A weeding robot's rear castor is shorter than its deck is high, and this part fills the 26 mm between them. Above it is the flat underside of a 4 mm aluminium deck with four M4 tapped holes on a 94 x 20 mm rectangle. Below it is the castor's 77 x 67 mm top plate, with four holes for M8 on 61.5 x 51.5 mm; both patterns share one centre and their long sides are parallel. The wheel touches the road 30 mm from the swivel axis, on any side, and pushes up with as much as 150 N. We need two a year, for outdoor use on dry days.

At two a year this is a print, in PETG, standing on its flange. The body is 80 x 70 mm and 26 mm high. Its half-widths of 40 and 35 mm are both more than the wheel's 30 mm trail, so the 150 N always lands inside the footprint and presses the part onto the deck instead of prying at its screws.

A flange 104 x 36 x 6 mm carries the M4 screws outside the castor's plate, so they go in from below. The castor's M8 bolts need metal threads: four 9 mm bores, 15 mm deep, take melted-in inserts 12 mm long and leave 3 mm for pushed-down plastic. At least 4.7 mm of wall stays round each bore. A 42 x 50 mm window saves material; the 3,200 mm² that remain at the bores carry 150 N at 0.05 MPa.

The part in CadQuery (millimetres):

```python
"""Castor spacer, upside down as it is printed: the deck's face is at z = 0, the castor's at the top; the origin is the hole patterns' centre."""

import cadquery as cq

CLEAR = {2: 2.4, 2.5: 2.9, 2.9: 3.2, 3: 3.4, 3.5: 3.9, 4: 4.5, 4.2: 4.6, 5: 5.5, 6: 6.6, 8: 9}
DECK_Z = 130
DECK_T = 4
UNDER_Z = DECK_Z - DECK_T
CASTOR_H = 100
CASTOR_HOLES = (61.5, 51.5)
SPACER_H, SPACER_SIZE, SPACER_WINDOW, SPACER_FLANGE, SPACER_SCREWS = UNDER_Z - CASTOR_H, (80, 70), (42, 50), (104, 36, 6), (94, 20)
SPACER_INSERT_L = 12


def grid(size):
    """The corners of a rectangle, in order round it."""
    return [(sx * size[0] / 2, sy * size[1] / 2) for sx, sy in ((1, -1), (1, 1), (-1, 1), (-1, -1))]


def plate(size, radius, height):
    return (
        cq.Workplane("XY")
        .box(size[0], size[1], height, centered=(True, True, False))
        .edges("|Z")
        .fillet(radius)
    )


spacer = (
    plate(SPACER_SIZE, 8, SPACER_H)
    .union(plate(SPACER_FLANGE, 5, SPACER_FLANGE[2]))
    .cut(plate(SPACER_WINDOW, 8, SPACER_H))
)
spacer = (
    spacer.faces(">Z")
    .workplane(origin=(0, 0, SPACER_H))
    .pushPoints(grid(SPACER_SCREWS))
    .hole(CLEAR[4])
)
spacer = (
    spacer.faces(">Z")
    .workplane(origin=(0, 0, SPACER_H))
    .pushPoints(grid(CASTOR_HOLES))
    .hole(9, SPACER_INSERT_L + 3)
)

result = spacer
```
